A cross member of the ROV's thruster deck; 12 a year. Distances run from its port end, and it is 1,100 mm long between two 50 mm square side rails that close its ends.

Two keels, 50 mm wide, meet its fore face at 281 and 819 mm, and their braces at 46 and 1,054; they carry it in a lift. Under it run cable rails at 150 and 950. The side rails then pull down with about 1.3 kN at each end. The float rests on its top face, which must stay flat. Its foam covers about the last 70 mm at each end; between them the float is hollow and open below. It is held down by M12 rods at 220 and 880, in welded bushes 21.9 mm across. Two oil compensators of 2.4 kg hang underneath, each on a pair of M8 cap screws, at 315 and 385 and at 715 and 785. Their threads are in the compensators.

Everything is under water to 600 m, and the beam may not trap air.

With rails 50 mm square at both ends, a 50 × 50 × 4 box keeps the deck flush. It is sawn to 1,100 mm and drilled in a jig.

The rod holes are the weak section outside the keels. Each is 22 mm wide through top and bottom, and leaves a modulus of about 6.4 cm³. The rail's pull, 245 mm further out, gives 1.3 kN × 0.245 m = 319 N m, or 50 MPa without counting the bushes or the braces. That suits welded aluminium.

The M8 screws must not squeeze the tube. Each has a 9 mm hole in the lower wall and a 15 mm hole above it, which lets the 13 mm head through to bear on the inside of the lower wall. Nothing then stands above the top face.

The rails close the ends, so 8 mm holes through top and bottom, 20 mm from each end, let the sea in. The float's foam lies on the upper ones, so the air leaves by the four 15 mm holes, which open into the float's hollow.

The part in CadQuery (millimetres):

```python
"""Aft beam."""

import cadquery as cq

SIDES = (-1, 1)
CLEAR = {8: 9}  # ISO 273
WIDTH = 1200
TUBE = 50
WALL = 4
SPAN = WIDTH - 2 * TUBE
COMPENSATOR_Y = 200
FOOT_PITCH = 70  # between the two bolts of a small unit
DRAIN = 8
ACCESS = 15
WELD_BUSH_D = {12: 22}  # by the bolt that passes through a tube
FLOAT_ROD_Y = 330


def athwart(*ys):
    """Places along a cross tube, which starts at the port side."""
    return [(y + SPAN / 2, 0) for y in ys]


def pair(middle, pitch=FOOT_PITCH):
    return [middle + s * pitch / 2 for s in SIDES]


tube = (
    cq.Workplane("YZ")
    .rect(TUBE, TUBE)
    .extrude(SPAN)
    .edges("|X")
    .fillet(WALL)
    .cut(cq.Workplane("YZ").rect(TUBE - 2 * WALL, TUBE - 2 * WALL).extrude(SPAN))
)

top = cq.Workplane("XY", origin=(0, 0, TUBE / 2))

result = (
    tube.copyWorkplane(top)
    .pushPoints(athwart(-FLOAT_ROD_Y, FLOAT_ROD_Y))
    .hole(WELD_BUSH_D[12])
    # An M8 screw bears inside the wall on that side, so that it can't crush the tube; it goes in through the opposite wall.
    .copyWorkplane(top)
    .pushPoints(athwart(*pair(COMPENSATOR_Y), *pair(-COMPENSATOR_Y)))
    .cboreHole(CLEAR[8], ACCESS, 6)
    # Through both walls: the sea comes in below, and runs out again on deck; the float covers the upper holes.
    .copyWorkplane(top)
    .pushPoints(athwart(*pair(0, SPAN - 40)))
    .hole(DRAIN)
)
```
